If a clamp slips on the 12 mm upright tube that carries a drone's camera, something at the bottom has to catch it: 1,000 pieces a year. From the tube's lower end, its 3.1 mm cross hole for a 3 mm pin is 12 mm up, and the clamp's underside is normally at 36.5 mm. The clamp should drop no more than 15 mm, yet keep at least 5 mm of travel for balancing. The load is 54 N at worst. Weight here upsets the camera's balance, and hands come near it when the camera is fitted.

This is a plain ring, turned from 6061 to keep it light, then anodised. It is 24 mm long and flush with the tube's end, so the clamp can drop 12.5 mm before it is caught and still has its travel for balancing.

The bore is 12.2 mm, an easy slide over the tube, and the outside is 16 mm. That leaves a 1.9 mm wall, enough for a pressed pin to grip on both sides. The pin goes through ring and tube, so the catch doesn't depend on friction, as the clamp does; 54 N in double shear is nothing for a 3 mm steel pin.

The pin hole is at half length and both ends have the same 1 mm chamfer. The ring therefore fits either way up and has no sharp rim for fingers.

The model, in build123d:

```python
"""Post collar."""

from build123d import *

PIN_D = 3
TUBE_PLAY, PIN_SEAT = 0.2, PIN_D - 0.02  # tubes hold 0.1 each way; pressed m6 dowels
RAIL_D = 12
SLIDE_BORE = RAIL_D + TUBE_PLAY
POST_COLLAR, END_PIN = (16, 24), 12
SIDE, END = Plane.XZ, Plane.YZ
CUT = Mode.SUBTRACT


def outline(points):
    """A closed sketch through (x, y) or (x, y, corner radius)."""
    flat = [p[:2] for p in points]
    if sum(a[0] * b[1] - a[1] * b[0] for a, b in zip(flat, flat[1:] + flat[:1])) < 0:
        flat.reverse()
    with BuildSketch(mode=Mode.PRIVATE) as sketch:
        Polygon(*flat, align=None)
        for radius in sorted({p[2] for p in points if len(p) > 2}):
            fillet([sketch.vertices().sort_by_distance((*p[:2], 0))[0] for p in points if p[2:] == (radius,)], radius)
    return sketch.sketch


def discs(d, points=((0, 0),)):
    with BuildSketch(mode=Mode.PRIVATE) as sketch:
        with Locations(*[p[:2] for p in points]):
            Circle(d / 2)
    return sketch.sketch


def section(points):
    """A half section (radius, z) to revolve about z."""
    return SIDE * outline(points)


def holes(plane, points, d, depth):
    """Holes from a plane, against its normal (along it, if the depth is negative)."""
    extrude(plane * discs(d, points), -depth, mode=CUT)


def post_end(d, length):
    """Pinned through its post, it catches the camera's bed if the clamps slip."""
    r, bore = d / 2, SLIDE_BORE / 2
    with BuildPart() as collar:
        revolve(section([(bore, 0), (r - 1, 0), (r, 1), (r, length - 1), (r - 1, length), (bore, length)]))
        holes(END.offset(r), [(0, END_PIN)], PIN_SEAT, d)
    return collar.part


result = post_end(*POST_COLLAR)
```
